Sealed body of a pipe crawler. Datum: axle height, mid-plane, middle of the wheelbase; +y rearward.
- Axle cartridges, y ±139.7: spigots 35, flanges seating at x ±45, four M3 on 43; their bearings' outer rings (28) stopped at x ±38.5; inner bearings 24 × 6 from x ±1.
- Rear bevel wheels, 44.5 across, x ±15 to ±27.5.
- Tray under the converter, underside z 21.5, y −74 to 165: rests on the pedestal of the rear inner bearings, which leads heat into the hull.
- Lid, z 39: opening 74 × 335 from y −165, corners 10.5; 16 M3, x ±40.5, from y −162 every 49.
- Sides: lift bushes 16 (y −89, z 26); bail pins M6 × 0.5 (y −50, z 33).
- Rear face, y 190: M8 eye (25, 28); clamp M5 (±26, 3 and −17); 1,500 N on either.
- Floor, z −21: M4 (0, 97.7 and 107.7); M3 (24.5, −79 and −99), (0, −57.5), (±24, ±45); 3 mm dowels (±19, 102.7), (24, −69 and −109).
- 10 m of water; 60 a year.

Water and bearing alignment decide this part. I mill it from one block of 6061, so floor and walls have no joint, and sixty a year would not repay a casting pattern.

Each carrier bore and the inner bearing seat behind it are cut from the same side in one set-up, so they share an axis. The inner seats sit in pedestals left standing on the middle line, 14 wide, with 2 mm between the two bearings. In each side wall, a lip with a 25 mm hole stops the outer ring of the carrier's bearing.

The side walls are 8 thick and the floor 9, so every screw hole ends blind inside the metal. The rear wall is 20 thick because the eye bolt's hole goes nearly 17 deep. The rear bevel wheels reach 22.2 below the axles, lower than the floor, so each has a sump 2 deep, which also holds its grease. A 0.8 chamfer round the opening leads the lid's O-ring in.

The model, in build123d:

```python
"""Hull."""

from math import cos, radians, sin
from build123d import *

PITCH = {1.6: 0.35, 2: 0.4, 2.5: 0.45, 3: 0.5, 4: 0.7, 5: 0.8, 6: 1, 8: 1.25}  # ISO 261, coarse
B6901 = (12, 24, 6)
TIGHT = 0.01  # off the bore of a bearing that has a shoulder on one side only: N7
LEAD_IN = 0.5
CHAIN_PITCH = 6.35
CHAIN_SPAN = 44
WHEELBASE = CHAIN_SPAN * CHAIN_PITCH
AXLE_Y = WHEELBASE / 2
HULL_X, HULL_FRONT, HULL_REAR, HULL_CORNER = 45, -170, 190, 4
HULL_BOTTOM = -30
HULL_TOP = 39
ROOM_X, ROOM_FRONT, ROOM_REAR, FLOOR, ROOM_CORNER = 37, -165, 170, -21, 10.5
PEDESTAL_X, PEDESTAL_L, PEDESTAL_TOP, PEDESTAL_HOLE = 7, 31, 21.5, 21
SUMP, SUMP_X, SUMP_CORNER = (17, 26, 2), 27.5, 6.2  # under each bevel wheel; it holds their grease
LID_SCREW_X, LID_SCREW_Y, LID_SCREW_PITCH, LID_SCREW_ROWS = 40.5, -162, 49, 8
LID_SCREWS = [(s * LID_SCREW_X, LID_SCREW_Y + k * LID_SCREW_PITCH) for s in (1, -1) for k in range(LID_SCREW_ROWS)]
EYE_X = 25
EYE_Z = 28
EYE_SHANK = 13
CLAMP_Z = -7
CLAMP_SCREWS, CLAMP_THREAD = [(s * 26, t * 10) for s in (1, -1) for t in (1, -1)], (5, 9)  # thread: diameter, engaged length
CARRIER_BORE = 35
CARRIER_PCD = 43
AXLE_BEARING = 38.5
INNER_BEARING = 1
HULL_LIP = (25, AXLE_BEARING - 0.1)  # keeps the axle bearing in its carrier: hole, face
MOTOR_BACK = 50
MOTOR_Y = AXLE_Y - MOTOR_BACK
PLATE_T = 26
PLATE_SCREWS, PLATE_DOWELS = [(0, PLATE_T / 2 + t * 5) for t in (1, -1)], [(s * 19, PLATE_T / 2) for s in (1, -1)]
DOWEL_D, DOWEL_L = 3, 8
GUIDE_SCREW_X = 24
STRIP_SCREW_Y = 45
STRIP_SCREWS = [(s * GUIDE_SCREW_X, t * STRIP_SCREW_Y) for s in (1, -1) for t in (1, -1)]
LOWER_PIVOT = (-89, 26)
BAIL_PIVOT = (-50, 33)
BAIL_THREAD = (6, 0.5, 5.5)  # diameter, pitch, length
LIFT_BUSH = (16, 20, 1)
FRAME_SCREWS, FOOT_SCREW, FRAME_DOWELS = [(24.5, t * 10) for t in (1, -1)], (0, 31.5), [(24, t * 20) for t in (1, -1)]
TOP = (Align.CENTER, Align.CENTER, Align.MAX)
SIDES = (1, -1)  # left, right


def at(origin, z=(0, 0, 1), x=None):
    return Location(Plane(origin, x_dir=x, z_dir=z))


def bore(d, depth):
    Cylinder(d / 2, depth, align=TOP, mode=Mode.SUBTRACT)


def lead_in(d, size=LEAD_IN):
    Cone(d / 2, d / 2 + size, size, align=TOP, mode=Mode.SUBTRACT)


def tapped(d, engaged, pitch=None):
    """A blind thread: tapped 1.5 pitches past the screw's tip, and drilled 1.5 more."""
    pitch = pitch or PITCH[d]
    bore(d, engaged + 1.5 * pitch)
    bore(d - pitch, engaged + 3 * pitch)


def dowel_hole(depth, d=DOWEL_D):
    bore(d, depth)
    bore(d - 0.2, depth + 0.5)


def polar(r, angle):
    return Vector(r * cos(angle), r * sin(angle))


def room_section(inset, y0=ROOM_FRONT, y1=ROOM_REAR):
    """The outline of the hull's room, drawn in by inset."""
    with BuildSketch(mode=Mode.PRIVATE) as room:
        with Locations((0, (y0 + y1) / 2)):
            RectangleRounded(2 * (ROOM_X - inset), y1 - y0 - 2 * inset, ROOM_CORNER - inset)
    return room.face()


def square_of(pcd):
    return [tuple(polar(pcd / 2, radians(a)))[:2] for a in (45, 135, 225, 315)]


middle, length = (HULL_FRONT + HULL_REAR) / 2, HULL_REAR - HULL_FRONT
with BuildPart() as hull:
    with BuildSketch(Plane.XY.offset(HULL_BOTTOM)):
        with Locations((0, middle)):
            RectangleRounded(2 * HULL_X, length, HULL_CORNER)
    extrude(amount=HULL_TOP - HULL_BOTTOM)
    chamfer(hull.edges().group_by(Axis.Z)[0], 1)
    extrude(Pos(0, 0, HULL_TOP) * room_section(0), FLOOR - HULL_TOP, dir=(0, 0, 1), mode=Mode.SUBTRACT)
    chamfer(hull.faces().sort_by(Axis.Z)[-1].inner_wires()[0].edges(), 0.8)  # leads the lid's O-ring in
    # pedestals for the axles' inner bearings; the front one grows out of the wall
    with BuildSketch(Plane.XY.offset(FLOOR)) as pedestals:
        with Locations((0, AXLE_Y)):
            RectangleRounded(2 * PEDESTAL_X, PEDESTAL_L, 2)
        with Locations((0, PEDESTAL_L / 2 - AXLE_Y)):
            RectangleRounded(2 * PEDESTAL_X, 2 * PEDESTAL_L - 10, 2, align=(Align.CENTER, Align.MAX))
        with Locations((0, ROOM_FRONT)):
            Rectangle(2 * (PEDESTAL_X + ROOM_CORNER), 2 * ROOM_CORNER)
        with Locations([(s * (PEDESTAL_X + ROOM_CORNER), ROOM_FRONT + ROOM_CORNER) for s in SIDES]):
            Circle(ROOM_CORNER, mode=Mode.SUBTRACT)
        add(room_section(-1), mode=Mode.INTERSECT)
    extrude(amount=PEDESTAL_TOP - FLOOR)
    with BuildSketch(Plane.XY.offset(FLOOR)):
        with Locations([(s * SUMP_X, AXLE_Y) for s in SIDES]):
            RectangleRounded(*SUMP[:2], SUMP_CORNER)
    extrude(amount=-SUMP[2], mode=Mode.SUBTRACT)
    for s in SIDES:
        for y in (AXLE_Y, -AXLE_Y):
            with Locations(at((s * HULL_X, y, 0), (s, 0, 0), (0, 0, 1))):
                bore(CARRIER_BORE, HULL_X - HULL_LIP[1])
                lead_in(CARRIER_BORE, 0.8)
                bore(HULL_LIP[0], HULL_X - ROOM_X + 1)
                bore(B6901[1] - TIGHT, HULL_X - INNER_BEARING)
                bore(PEDESTAL_HOLE, HULL_X + 1)
                with Locations(square_of(CARRIER_PCD)):
                    tapped(3, 5)
            with Locations(at((s * PEDESTAL_X, y, 0), (s, 0, 0))):
                lead_in(B6901[1] - TIGHT, 0.3)
        with Locations(at((s * HULL_X, *LOWER_PIVOT), (s, 0, 0))):
            bore(LIFT_BUSH[0], HULL_X - ROOM_X + 1)
            lead_in(LIFT_BUSH[0], 0.3)
        with Locations(at((s * HULL_X, *BAIL_PIVOT), (s, 0, 0))):
            tapped(BAIL_THREAD[0], BAIL_THREAD[2], BAIL_THREAD[1])
    with Locations([(x, y, HULL_TOP) for x, y in LID_SCREWS]):
        tapped(3, 6)
    with Locations([(x, y, FLOOR) for x, y in STRIP_SCREWS], [(x, LOWER_PIVOT[0] + y, FLOOR) for x, y in (*FRAME_SCREWS, FOOT_SCREW)]):
        tapped(3, 5.5)
    with Locations([(x, MOTOR_Y + y, FLOOR) for x, y in PLATE_SCREWS]):
        tapped(4, 5)
    with Locations([(x, MOTOR_Y + y, FLOOR) for x, y in PLATE_DOWELS], [(x, LOWER_PIVOT[0] + y, FLOOR) for x, y in FRAME_DOWELS]):
        dowel_hole(DOWEL_L / 2)
    with Locations(at((EYE_X, HULL_REAR, EYE_Z), (0, 1, 0))):
        tapped(8, EYE_SHANK)
    with Locations([at((x, HULL_REAR, CLAMP_Z + z), (0, 1, 0)) for x, z in CLAMP_SCREWS]):
        tapped(*CLAMP_THREAD)

result = hull.part
```
